This is the heat-collecting lower half of a processor cold plate; 2,000 a year. Datum: centre of its upper seal face; x right, y rearward, z up, in mm.

- Below: a 56 x 50 chip lid giving 700 W, pressed on with 760 N. At most 12 K from chip face to local coolant.
- Above: an 86 x 78 cover with a room of 62 x 54, sealed 2.3 outside the room. Its M3 screws stand at (±33, ±34), (0, ±34), (±39.5, 12) and (±39.5, −16); the four at the corners reach 4 deep, the other six 3.5.
- A loose plate in the room, its underside at z = 3.5, must be carried. It feeds coolant along y = 0.
- Bracket supports press down at (±37.5, −44.5) with 125 N and at (±48.5, 21.5) with 255 N, each with an M3 screw reaching 4.5 deep.
- Drip trays hang from M3 screws at (±16.5, −35).
- PG25, 1 l/min, 3 bar, 9 bar proof, filtered to 50 microns.

Twelve kelvin at 700 W needs copper and narrow gaps. I skive 100 fins, 0.25 thick with equal gaps, 3.5 high to carry the loose plate and 44 long. They run along y, so coolant fed at y = 0 splits toward both ends. The films take about 5 K and 5 mm of copper about 4 K. The gaps are five times the filter size.

The skiving tool needs a clear run, so the fins stand on a flat face with no wall beside them. The pad is milled first, and the chip face is skimmed last.

Thickness is 5, which keeps the 4.5 deep screws inside. At proof pressure a strip between seals sees 0.9 x 58.6² / 8 x 6 / 25 = 93 MPa, so the copper is half-hard.

Four ears carry the brackets. The side ears are 9 wide; 255 N at 5.5 from the root gives 1,400 / 37.5 = 37 MPa.

The model, in CadQuery:

```python
"""Base."""

import cadquery as cq

BASE_T, EAR_W, EAR_R = 5, 9, 3.2
FIN_T, FIN_PITCH, FIN_H, FIN_L, FINS = 0.25, 0.5, 3.5, 44, 100
COVER_W, COVER_L, COVER_R = 86, 78, 7
CORNER, MID_Y, SIDE_X, SIDE_YS = 33, 34, 39.5, (12, -16)
M3 = 3
PORT_X = 16.5
MOUNT_X = 48.5
MOUNT_Y = 44.5
POST_X = 37.5
POST_Y = 21.5
TAB_HOLE = 4
HALF_W, HALF_L = COVER_W / 2, COVER_L / 2
SIDES = (-1, 1)
CORNER_SCREWS = [(i * CORNER, j * CORNER) for i in SIDES for j in SIDES]
RIM_SCREWS = [(0, j * MID_Y) for j in SIDES] + [(i * SIDE_X, y) for i in SIDES for y in SIDE_YS]
POSTS = [(POST_X, -MOUNT_Y), (MOUNT_X, POST_Y)]
FRAME_SCREWS = [(i * x, y) for i in SIDES for x, y in POSTS]
CHANNEL_SCREWS = [(i * PORT_X, TAB_HOLE - HALF_L) for i in SIDES]


def both_sides(right):
    return right + [(-x, y) for x, y in reversed(right)]


front, side = -MOUNT_Y - EAR_W / 2, MOUNT_X + EAR_W / 2
ears = both_sides([(POST_X - EAR_W / 2, -HALF_L), (POST_X - EAR_W / 2, front), (HALF_W, front), (HALF_W, POST_Y - EAR_W / 2),
                   (side, POST_Y - EAR_W / 2), (side, POST_Y + EAR_W / 2), (HALF_W, POST_Y + EAR_W / 2), (HALF_W, HALF_L)])
base = (
    cq.Workplane("XY")
    .polyline(ears)
    .close()
    .extrude(-BASE_T)
    .edges("|Z and (not >Y)")
    .fillet(EAR_R)
    .edges("|Z and >Y")
    .fillet(COVER_R)
    .faces(">Z")
    .workplane(origin=(0, 0, 0))
    .pushPoints(CORNER_SCREWS + RIM_SCREWS + FRAME_SCREWS + CHANNEL_SCREWS)
    .hole(M3)
)
fins = cq.Workplane("XY").rarray(FIN_PITCH, 1, FINS, 1).rect(FIN_T, FIN_L).extrude(FIN_H)

result = base.union(fins)
```
